Parks ten disk drive heads beside five platters. 1,000,000 a year.

Datum: pivot axis, x toward the ramp, z from mid-stack.
- Platters 95 x 1 mm, pitch 3.1, axis at (29.8, 48.6).
- Each head has a lifting tab that swings at radius 49.6 to 50.8, arriving from +y. Running, it is 1.0 mm from its platter's middle plane. Lift it, and hold it at -2°; it may overrun to -4°.
- At assembly the head stack is swung onto the ramp from -14°, so the tabs first arrive from -y. With no platter between them, they spring in to 0.4 mm from its middle plane.
- Each tab presses with about 0.03 N. Wear debris would destroy the drive.
- Sliders, at radius 48.3, face each other in pairs once off the platter and must not touch.
- Seat on the base at z -3.5: M2 screw at (56.9, -2.2), through a steel bush 3.4 x 1.6 mm; a 2 mm pin at (55.8, 1.6) stops rotation.
- It is fitted after the platters, sliding 3.5 mm toward them, 69° from x.

Tabs slide on this part at every park, so low friction and wear come first. Acetal has both, and moulding makes all ten tracks in one shot. The mould opens across the tabs' path, so no parting line crosses a sliding surface.

Each platter edge enters a slot 1.44 mm wide, 0.22 mm clear on each face. The wedge round it reaches 0.9 mm over the platter. Its nose is a feather edge, but the tab first touches further up, where there is material behind it. A slope of about 17° lifts the tab to 1.28 mm above the platter's middle. It then drops into a detent 0.06 mm deep, long enough for the overrun.

Beyond the detent the track falls to 0.2 mm, to let the heads on at assembly. Its end passes between free tabs, which stand at 0.4 mm, and a slope of about 25° lifts them. An end 0.45 mm high would leave only their upturned edges, at about 0.5 mm, to ride up it. The sliders hang nearer the platter's middle than the tabs do, so the ribs start only at y -4.2. There the tabs have risen to about 1.16 mm, and the sliders pass 0.16 mm clear of the ribs. Ribs that began 1 mm sooner would stand about 0.2 mm into their way. So the heads go on without a comb.

Ribs 0.9 mm thick, level with the platters, keep facing sliders apart. At the -4° overrun they still reach 0.3 mm past the sliders.

The screw clamps the moulded-in steel bush, so the plastic cannot creep loose. A fork 2.05 mm wide slides onto the pin. It opens in the direction in which the ramp is pushed over the platters.

The model, in FreeCAD:

```python
"""Ramp. A wedge round each platter's edge lifts two tabs and keeps them in its detent; a rib keeps their sliders apart."""

import FreeCAD as App
import Part
from FreeCAD import Vector

SPINDLE = Vector(0, 95.3, 0)
PIVOT = Vector(-10.4, 39.3, 0)
RAMP_SEAT_Z = 13
PLATTERS = 5
PLATTER_D = 95
PLATTER_T = 1
STACK_Z = 9.8
SPACER_T = 2.1
PITCH = PLATTER_T + SPACER_T
PLATTER_Z = [STACK_Z + n * PITCH for n in range(PLATTERS)]
STACK_TOP = PLATTER_Z[-1] + PLATTER_T
RAMP_ANGLE, RAMP_RIB, RAMP_TRACK, RAMP_WALL, RAMP_BACK, RAMP_H = 21, 48, 49.8, 51.3, 53, 17.1
TRACK = [(6.5, 0.74), (6.2, 0.94), (5.1, 1.28), (0, 1.28), (-0.7, 1.22), (-4.6, 1.22), (-6.8, 0.2)]  # place, height over the platter's middle; the end passes between free tabs
RAMP_SLOT, ROOF_T = PLATTER_T + 0.44, 0.8
RAMP_FOOT = Vector(56.9, -2.2, 0)
RAMP_FOOT_R = 2.7
RAMP_FOOT_T = 1.6
BUSH_D = 3.4
RAMP_FORK = Vector(55.8, 1.6, 0)
RAMP_PIN = (2, 6)
RAMP_Z = (STACK_Z + STACK_TOP) / 2


def fork_slot(z):
    """It opens the way the ramp slides in, along the drive."""
    width = RAMP_PIN[0] + 0.05
    r = width / 2
    sides = Part.makePolygon([Vector(0, -r, 0), Vector(3, -r, 0), Vector(3, r, 0), Vector(0, r, 0)])
    end = Part.Arc(Vector(0, r, 0), Vector(-r, 0, 0), Vector(0, -r, 0)).toShape()
    slot = Part.Face(Part.Wire(sides.Edges + [end])).extrude(Vector(0, 0, RAMP_FOOT_T))
    slot.Placement = App.Placement(
        RAMP_FORK + Vector(0, 0, z), App.Rotation(Vector(0, 0, 1), 90 - RAMP_ANGLE)
    )
    return slot


levels = [z + PLATTER_T / 2 - RAMP_Z for z in PLATTER_Z]
(start, _), (end, _) = TRACK[0], TRACK[-1]

ramp = Part.makeBox(RAMP_BACK - RAMP_WALL, start - end, RAMP_H, Vector(RAMP_WALL, end, -RAMP_H / 2))
outline = [Vector(RAMP_TRACK, y, z) for y, z in TRACK + [(y, -z) for y, z in reversed(TRACK)]]
wedge = Part.Face(Part.makePolygon(outline + outline[:1])).extrude(Vector(RAMP_WALL - RAMP_TRACK, 0, 0))
# the rib starts where the track has lifted the sliders clear of it
rib = Part.makeBox(RAMP_TRACK - RAMP_RIB, 7, 0.9, Vector(RAMP_RIB, -0.7 - 7 / 2, -0.9 / 2))
for z in levels:
    ramp = ramp.multiFuse([wedge.translated(Vector(0, 0, z)), rib.translated(Vector(0, 0, z))])

# roofs over the outer tabs
roofs = [
    Part.makeBox(RAMP_WALL - RAMP_TRACK, 3.6, ROOF_T, Vector(RAMP_TRACK, -3, z))
    for z in (-RAMP_H / 2, RAMP_H / 2 - ROOF_T)
]
ramp = ramp.multiFuse(roofs).removeSplitter()

spindle = SPINDLE - PIVOT
slot = Part.makeCylinder(PLATTER_D / 2 + 0.4, RAMP_SLOT, spindle - Vector(0, 0, RAMP_SLOT / 2))
slot.rotate(Vector(0, 0, 0), Vector(0, 0, 1), -RAMP_ANGLE)
for z in levels:
    ramp = ramp.cut(slot.translated(Vector(0, 0, z)))

# the rib at its end, two gripping ribs on top, and the foot
end_rib = Part.makeBox(0.6, 1.2, RAMP_H, Vector(RAMP_BACK, end, -RAMP_H / 2))
grips = [Part.makeBox(1.2, 0.5, 0.2, Vector(RAMP_BACK - 1.2, y - 0.5 / 2, RAMP_H / 2)) for y in (2.6, 4.2)]

foot_z = RAMP_SEAT_Z - RAMP_Z
tines, edge = RAMP_FORK + Vector(2.3, 0.7, 0), RAMP_FOOT.y - RAMP_FOOT_R
boss = RAMP_FOOT + Vector(0, 0, foot_z)
outline = [
    Vector(x, y, foot_z)
    for x, y in [(RAMP_BACK, edge), (RAMP_FOOT.x, edge), (tines.x, RAMP_FOOT.y), (tines.x, tines.y), (RAMP_BACK, tines.y)]
]
foot = Part.Face(Part.makePolygon(outline + outline[:1])).extrude(Vector(0, 0, RAMP_FOOT_T))
foot = foot.cut(fork_slot(foot_z))
foot = foot.fuse(Part.makeCylinder(RAMP_FOOT_R, RAMP_FOOT_T, boss)).removeSplitter()
foot = foot.cut(Part.makeCylinder(BUSH_D / 2, RAMP_FOOT_T, boss))

result = ramp.multiFuse([end_rib, foot] + grips).removeSplitter()
Part.show(result)
```
